When a wing panel is rigged, its square aluminium tube, 31.75 mm outside with a 1.6 mm wall, has to find its way into a spar with a 33 mm square bore while two people hold the panel by hand. The tube's end needs a guide for this. The guide must also locate a 4 mm plywood strip that lies flat at mid-height inside the tube, starts 4 mm in from its end and carries nuts at set distances. It takes no flight load; make 50 a year.

There is only 1.25 mm of play between tube and spar, and a sawn end would catch on the rim. The nose therefore tapers over 16 mm from 31.35 mm square to 22.75 mm, so its tip enters with about 5 mm to spare on each side. At the tube's end the nose lies 0.2 mm inside the tube's faces, or up to 0.3 mm if the spigot sits to one side in its glue. When the nose slides along a wall of the spar, that much of a square sawn edge could still catch on the rim. The tube's designer is therefore asked for a 0.5 mm bevel on the tube's outer edges at this end, filed before the nose is bonded in. It sets the end's edge at least 0.2 mm below the faces of the nose, and leaves 1.1 mm of the wall for the nose to rest on.

Behind it a spigot 28.35 mm square and 12 mm long is bonded into the tube, with 0.1 mm for glue all round. The step between the two rests on the tube's end. It fixes how far the nose goes in, and so where the nuts come to lie.

A slot 4.2 mm high across the spigot takes the strip's end. PA12 from the powder printer slides well on aluminium and forms taper, spigot and slot in one piece without a tool.

CAD program (build123d, mm):

```python
"""Joiner nose."""

from functools import cache
from build123d import *

GLUE = 0.1  # bond line
RIB = 4
JOINER = 31.75
JOINER_WALL = 1.6
JOINER_ROUND = 2.5
JOINER_NOSE = (16, 12)
ADD = Mode.ADD
CUT = Mode.SUBTRACT


def both(half):
    return -half, half


def block(x, y, z, mode=ADD):
    """A box between two values on each axis."""
    add(Solid.make_box(x[1] - x[0], y[1] - y[0], z[1] - z[0], Plane((x[0], y[0], z[0]))), mode=mode)


JOINER_ROOM = JOINER - 2 * JOINER_WALL - 2 * GLUE


@cache
def make_joiner_nose():
    """Leads the joiner into the spar; its shoulder stops on the tube's end"""
    lead_in, spigot = JOINER_NOSE
    with BuildPart() as nose:
        for x, size in ((0, JOINER - 0.4), (-lead_in, JOINER - 9)):  # the tube's end needs a bevel of 0.5, so that its edge lies below the shoulder's
            with BuildSketch(Plane.YZ.offset(x)):
                RectangleRounded(size, size, JOINER_ROUND)
        loft()
        with BuildSketch(Plane.YZ):
            RectangleRounded(JOINER_ROOM, JOINER_ROOM, 2)
        extrude(amount=spigot)
        chamfer(nose.edges().group_by(Axis.X)[-1], 0.8)
        block((4 - GLUE, spigot), both(JOINER), both(RIB / 2 + GLUE), CUT)
    return nose.part


result = make_joiner_nose()
```
